The robot's tool bolts to this piece, and its outer face, the datum, follows ISO 9409-1-50-4-M6: four M6 threads and a 6 H7 pin hole on a 50 mm circle, a 31.5 H7 recess and a 63 h8 boss. Behind it, a ring 75 mm across seats 22.65 mm above the datum, with a 69.99 mm pilot 3.1 long, four M3 screws on a 62 mm circle and, midway between two of them and opposite the socket, a 3 mm pin 30.5 mm from the axis, reaching 4 mm further. Between them must fit a circuit board, 54 mm across and about 11 mm high with its spacers and parts, held by two M3 screws 22 mm either side of the axis. An eight-pin M8 socket, held by its own M8 x 1 thread, comes out of the side, in line with the pin hole, 16.65 mm above the datum. A 10 mm snap-in plug for a 3 mm panel closes a hole in the middle, and a tool may use the recess to its full depth. Moments reach 35 N m, among weld spatter. Build rate: 1,500 a year.

The standard fixes the outer face, so my freedom lies behind it. I turn the piece from a 6061-T6 slug, 75 mm across, with boss and recess 6.5 mm deep. The board's room is 56 mm wide and 11 mm deep. That leaves 11.65 mm of metal behind the boss's face, so the M6 threads, 7.5 mm deep with core holes to 9, end blind and let no dirt in. At 35 N m a tool screw takes up to 700 N.

In the middle only 5.15 mm remains. It is counterbored from both sides to the 3 mm panel that the plug needs, and the outer counterbore sinks the plug's head 1.2 mm, so the whole recess stays free. A 70 mm bore at the top centres the ring. The side is drilled 7 mm and tapped M8 x 1 for the socket (the program draws the thread as a plain 8 mm hole), with a 10 mm spot face 0.6 mm deep, because its collar would not seal on the round.

CAD program (CadQuery, mm):

```python
"""Tool flange. The datum, its outer face, looks down at z = -33.65; z = 0 is the top of the ring, and the socket looks along +x."""

from math import cos, radians, sin
import cadquery as cq


def polar(r, angle):
    return r * cos(radians(angle)), r * sin(radians(angle))


def bolt_circle(pcd, count, start=0):
    return [polar(pcd / 2, start + k * 360 / count) for k in range(count)]


TOOL_OFFSET = 82.3
EDGE = 0.4
PITCH = {3: 0.5, 6: 1}
PIN_ANGLE = 180
DOWEL = 3
D, OUT, PORT_PCD, SPIGOT = 75, 48.65, 61, 70  # the small joint module: barrel, from the centre to the output face, coupling
R = D / 2
TOOL_RING_T = 8
TOOL_LEN = TOOL_OFFSET - OUT
TOOL_FLOOR = -22
SOCKET_Z = -17
TOOL_BOARD_SCREWS = ((0, 22), (0, -22))
ISO_PCD, ISO_BOSS, ISO_RECESS, ISO_PIN, ISO_DEPTH, ISO_THREAD, ISO_SINK = 50, 63, 31.5, 6, 6.5, 7.5, 7  # ISO 9409-1-50-4-M6
SOCKET_FLAT = R - 0.6
TOOL_PLUG = 10
PLUG_PANEL = 3
PLUG_HEAD = 1.2
TOOL_SEAT = -11
TOOL_ROOM = 56
RING_PIN_HOLE = 4.5
ISO_SCREWS, TOOL_SCREWS = bolt_circle(ISO_PCD, 4, 45), bolt_circle(PORT_PCD + 1, 4, 45)


def half_section(*corners):
    """Sketch to revolve about z, through corners (diameter, z) or (diameter, z, chamfer)."""
    spots, points = [cq.Vector(c[0] / 2, c[1]) for c in corners], []
    for k, (corner, p) in enumerate(zip(corners, spots)):
        beside = (spots[k - 1], spots[(k + 1) % len(spots)])
        points += [p + (q - p).normalized() * corner[2] for q in beside] if len(corner) > 2 else [p]
    return cq.Workplane("XZ").polyline(points).close()


def drill(body, points, d, top, depth, face="XY"):
    """Holes in a body, from height top over a face down into it."""
    return body.copyWorkplane(cq.Workplane(face).workplane(offset=top)).pushPoints(points).hole(d, depth)


def tap(body, points, m, top, depth, face="XY"):
    """Blind threads, with the core hole below them."""
    body = drill(body, points, m, top, depth, face)
    return drill(body, points, m - PITCH[m], top, depth + 1.5 * PITCH[m], face)


BELOW = cq.Plane(origin=(0, 0, 0), xDir=(1, 0, 0), normal=(0, 0, -1))

face, recess = -TOOL_LEN, ISO_DEPTH - TOOL_LEN
sink, panel = TOOL_PLUG + 3.5, recess + PLUG_HEAD  # the plug's head leaves the whole recess to a tool's spigot
flange = half_section(
    (sink, recess), (ISO_RECESS, recess), (ISO_RECESS, face, 0.5), (ISO_BOSS, face, 1), (ISO_BOSS, recess), (D, recess, 2),
    (D, -TOOL_RING_T, 0.3), (SPIGOT, -TOOL_RING_T, EDGE), (SPIGOT, TOOL_SEAT), (TOOL_ROOM, TOOL_SEAT), (TOOL_ROOM, TOOL_FLOOR),
    (TOOL_PLUG + 4, TOOL_FLOOR), (TOOL_PLUG + 4, panel + PLUG_PANEL), (TOOL_PLUG, panel + PLUG_PANEL), (TOOL_PLUG, panel),
    (sink, panel),
).revolve(360, (0, 0, 0), (0, 1, 0))

flange = (
    flange.copyWorkplane(cq.Workplane(BELOW).workplane(offset=TOOL_LEN))
    .pushPoints(ISO_SCREWS)
    .cskHole(6, ISO_SINK, 90, ISO_THREAD)
)
flange = drill(flange, ISO_SCREWS, 6 - PITCH[6], TOOL_LEN, ISO_THREAD + 1.5 * PITCH[6], BELOW)
flange = drill(flange, [(ISO_PCD / 2, 0)], ISO_PIN, TOOL_LEN, ISO_DEPTH, BELOW)
flange = tap(flange, TOOL_SCREWS, 3, TOOL_SEAT, 7)
flange = drill(flange, [polar(PORT_PCD / 2, PIN_ANGLE)], DOWEL, TOOL_SEAT, RING_PIN_HOLE)
flange = tap(flange, TOOL_BOARD_SCREWS, 3, TOOL_FLOOR, 7)
flange = (
    flange.copyWorkplane(cq.Workplane("YZ").workplane(offset=R))
    .pushPoints([(0, SOCKET_Z)])
    .cboreHole(8, 10, R - SOCKET_FLAT, 12)
)

result = flange
```
